The wire sensor of a guided tractor hangs from its own lid. Design that lid.

Datum: the middle of its top face.
- Below is a plastic housing, 128 × 54 mm outside, with pilot holes for 2.9 mm screws at ±58 mm across and ±21 mm fore and aft. The circuit board's surface is 16.4 mm below the housing's rim. The lid is bedded on that rim in silicone, which keeps the spray out.
- Two coils lie on the board, 38 mm either side. No metal may lie over them.
- An aluminium bracket, 3 mm thick and 60 mm wide, rests on the lid from 6 mm behind the middle to its rear edge. It has two 3.4 mm holes, 16 mm behind the middle and 20 mm either side, for 2.9 × 13 mm screws from above.
- A 5 mm cable leaves upward through an M12 gland with a 15 mm hexagon.

The sensor weighs about 0.2 kg; allow 10 N for jolts. It lives outdoors-like: spray, sun through glass, 5 to 40 °C. We make 80 a year, without tooling.

The coils rule out metal, and sun and damp point to ASA. At this volume without tooling, the lid is printed, with its flat top on the bed so that the bosses grow upward without support.

The plate is 3 mm thick and matches the housing's 128 × 54 mm. Four 3.4 mm holes take the housing's screws.

The hanging screws reach 10 mm below the bracket, far more than a 3 mm plate can hold. Two 7.2 mm bosses therefore extend to 13 mm below the top face, with 2.3 mm pilot holes 11.5 mm deep. The holes are blind, so no water follows the screws in, and 6.4 mm remains above the board.

The gland's 12.5 mm hole is 6 mm ahead of the middle. Its hexagon then clears the bracket by about 3 mm, and the cable leaves between the coils. A 0.5 mm chamfer breaks the top edge.

The part in FreeCAD (millimetres):

```python
"""Guide lid. Plastic, so that no metal lies over the coils; its top at z = 0."""

import FreeCAD as App
import Part
from FreeCAD import Vector

CLEAR = {3: 3.4, 4: 4.5, 5: 5.5, 6: 6.6, 8: 9, 10: 11}
GUIDE_SIZE = (128, 54, 28)
GUIDE_WALL = 3
GUIDE_SCREWS = [(x, y) for x in (-58, 58) for y in (-21, 21)]
GUIDE_HANGERS, GUIDE_BOSS = [(-20, 16), (20, 16)], (7.2, 13)
GUIDE_PLUG = (0, -6)


def through(shape, points, d, depth=None):
    """Holes square to the XY plane, right through or to a depth on both sides of it."""
    h = depth or 1000
    return shape.cut([Part.makeCylinder(d / 2, 2 * h, Vector(x, y, -h)) for x, y in points])


length, width = GUIDE_SIZE[:2]
lid = Part.makeBox(length, width, GUIDE_WALL, Vector(-length / 2, -width / 2, -GUIDE_WALL))
lid = lid.makeFillet(6, [e for e in lid.Edges if e.BoundBox.ZLength > GUIDE_WALL / 2])
lid = lid.makeChamfer(0.5, [e for e in lid.Edges if e.CenterOfMass.z > -0.01])
bosses = [
    Part.makeCylinder(GUIDE_BOSS[0] / 2, GUIDE_BOSS[1], Vector(x, y, -GUIDE_BOSS[1]))
    for x, y in GUIDE_HANGERS
]
lid = lid.multiFuse(bosses).removeSplitter()
lid = through(lid, GUIDE_HANGERS, 2.3, depth=GUIDE_BOSS[1] - 1.5)
lid = through(lid, GUIDE_SCREWS, CLEAR[3])
lid = through(lid, [GUIDE_PLUG], 12.5)

result = lid
Part.show(result)
```
